In a motorcycle gearbox a gear cluster turns on a fixed spindle, and this piece lies between the cluster's end and the aluminium case. Taking the case's 42 mm round pad as datum, the cluster's end face stands 2.1 mm away and needs about 0.1 mm of running gap; that face reaches from a 24.2 mm bore, filled with loose rollers, to tooth roots at 39.3 mm. The spindle steps from 18.2 to 14 mm at this place, and a nut outside the case pulls the step toward the pad, with this piece between. It runs in splashed gear oil, and 400 are needed a year.

The piece does two jobs: it spreads the spindle's narrow step over soft aluminium, and it gives the turning cluster a hard face to rub on. It is a plain ring of spring steel, laser cut and then ground on both faces.

The thickness is 2 mm, which leaves the 0.1 mm gap; grinding is what holds it. The bore of 14.5 passes the 14 mm end of the spindle but not the 18.2 mm step, so the nut clamps the ring and it cannot turn. The outside is 40 mm. That covers the cluster's end face out to the tooth roots, closes the ends of the rollers, and stays inside the 42 mm pad, so the ring is backed by metal all over.

The model, in CadQuery:

```python
"""Shoulder washer."""

import cadquery as cq

WASHER = 2

inside = 14.5
outside = 40
length = WASHER

result = cq.Workplane("XY").circle(outside / 2).circle(inside / 2).extrude(length)
```
